The innermost drive shaft of a robot's forearm turns at up to 2,160 rpm and carries 53 N·m at the peak. It runs inside another shaft, a tube with a 17.455 mm bore that turns at a different speed, and steel must not touch steel. From the wrist centre backwards, a bevel gear with a 15 mm bore sits at 15 to 33 mm, keyed with a 5 × 5 × 16 key, and a ball bearing 15 × 28 × 7 at 33 to 40 mm. The rear support is a gear about 1.05 m behind that bearing. A splined tail, made separately to your diameter, joins on at 1,050 mm. Plan for 1,500 a year.

The bore round it leaves no room for a useful tube, so this one is solid: drawn and straightened 42CrMo4 bar of 15.875 mm, sawn to 1,035 mm. Whirling decides the rest. On a free span of 1.05 m such a bar whirls at 9.55 × π² / 1.05² × 0.00397 × 5,120 = 1,740 rpm, below its running speed.

A thicker bar does not fit, so I steady this one in the tube. Two grooves, 14.95 mm in diameter and 10.2 mm wide, take slit PTFE rings, and they cut the span into nearly equal thirds. At a groove the peak shear is 16 × 53,000 / (π × 14.95³) = 81 MPa.

Gear and bearing share one ground seat, 25 mm long and 15.011 mm in diameter, a press that suits the bearing's ring; the key backs up the gear. The tail's weld seam is ground 0.15 mm under the surface, to clear the tube.

The part in build123d (millimetres):

```python
"""J6 shaft, the innermost one. z runs forward, toward the wrist, from the rear end of the splined tail, 1,114 mm behind the wrist centre."""

from typing import NamedTuple
from build123d import *

class Key(NamedTuple):
    """A parallel key DIN 6885 A, with the depths of its seats in shaft and hub."""
    shaft: float
    width: float
    height: float
    length: float
    sunk: float
    proud: float

    @property
    def seat(self):
        """The shaft's size where a gear is pressed on: r6, or m5 where a bearing shares the seat."""
        return self.shaft + (PRESS if self.shaft > 18 else BEARING_PRESS)


class Gear(NamedTuple):
    """Spur teeth between two heights on a turned blank."""
    module: float
    teeth: int
    start: float
    end: float


class Ring(NamedTuple):
    """Bore, outside and width of a bearing, seal or washer."""
    bore: float
    d: float
    width: float

    @property
    def housing(self):
        """The bore in which a bearing's outer ring slides, G6."""
        return self.d + SLIP

    @property
    def journal(self):
        """The shaft on which its inner ring is pressed, m5."""
        return self.bore + BEARING_PRESS


X = Vector(1, 0, 0)
Z = Vector(0, 0, 1)
FOREARM_L = 1280
PRESS = 0.04
BEARING_PRESS = 0.011
SLIP = 0.02
KEY_44, KEY_28, KEY_15 = Key(44, 8, 7, 32, 4, 3.3), Key(28, 6, 6, 20, 3.5, 2.8), Key(15, 5, 5, 16, 3, 2.3)  # each backs up a press fit
SHAFTS = {"J4": (44.45, 6.35, KEY_44, 277, 1040, 80, 21),
          "J5": (28.575, 5.56, KEY_28, 203, FOREARM_L - 41, 24, 12),
          "J6": (15.875, 0, KEY_15, 166, FOREARM_L - 15, 25, 9)}
SPLINES = {"J4": Gear(1, 42, 0, 32), "J5": Gear(1, 26, 0, 26), "J6": Gear(0.7, 20, 0, 37)}
RUN_OUT = 12
SHAFT_LEAD = 0.49
WELD_COLLAR, SEAM_HALF, SEAM_DEEP = 15, 5, 0.15
STEADY, STEADY_AT = Ring(14.95, 17.35, 10), (375, 725)


def outline(points, plane=Plane.XY):
    """A sketch through corners (u, v) or (u, v, radius)."""
    with BuildSketch(plane, mode=Mode.PRIVATE) as sketch:
        Polygon(*[p[:2] for p in points], align=None)
        for u, v, radius in (p for p in points if len(p) > 2 and p[2]):
            fillet(sketch.vertices().sort_by_distance((u, v, 0))[0], radius)
    return sketch.sketch


def turned(profile, plane=Plane.XY, mode=Mode.ADD):
    """Revolves corners (radius, height) about the plane's normal."""
    return revolve(outline(profile, Plane(plane.origin, plane.x_dir, -plane.y_dir)), Axis(plane.origin, plane.z_dir), mode=mode)


def band(bore, d, start, end):
    """The profile of a plain ring."""
    return [(bore / 2, start), (d / 2, start), (d / 2, end), (bore / 2, end)]


def key_seat(key, height):
    """A closed keyway on the +x side of a shaft along z."""
    with BuildSketch(Plane((key.shaft / 2 - key.sunk, 0, height), Z, X), mode=Mode.PRIVATE) as seat:
        SlotOverall(key.length, key.width)
    extrude(seat.sketch, key.height, mode=Mode.SUBTRACT)


def keyed_shaft(profile, seats):
    with BuildPart() as part:
        turned(profile)
        for key, height in seats:
            key_seat(key, height)
    return part.part


def shaft_seats(axis):
    _, _, key, start, end, _, from_front = SHAFTS[axis]
    return [(key, end - start - from_front)]


def weld_at(axis):
    return SPLINES[axis].end + RUN_OUT + WELD_COLLAR


def grind_seam(axis):
    (d, wall, *_), span = SHAFTS[axis], (weld_at(axis) - SEAM_HALF, weld_at(axis) + SEAM_HALF)
    turned(band(d - 2 * SEAM_DEEP, d + 1, *span), mode=Mode.SUBTRACT)
    if wall:
        turned(band(0, d - 2 * (wall - SEAM_DEEP), *span), mode=Mode.SUBTRACT)


axis = "J6"

d, wall, key, start, end, front, _ = SHAFTS[axis]
inner, seat, weld, length = d / 2 - wall if wall else 0, key.seat / 2, weld_at(axis), end - start
with BuildPart() as part:
    add(keyed_shaft([(inner, weld), (d / 2, weld), (d / 2, length - front), (seat, length - front), (seat, length - 1), (d / 2 - SHAFT_LEAD, length), (inner, length)], shaft_seats(axis)))
    grind_seam(axis)
    if axis == "J6":
        for z in STEADY_AT:
            turned(band(STEADY.bore, d + 1, z - 0.1, z + STEADY.width + 0.1), mode=Mode.SUBTRACT)

result = part.part
```
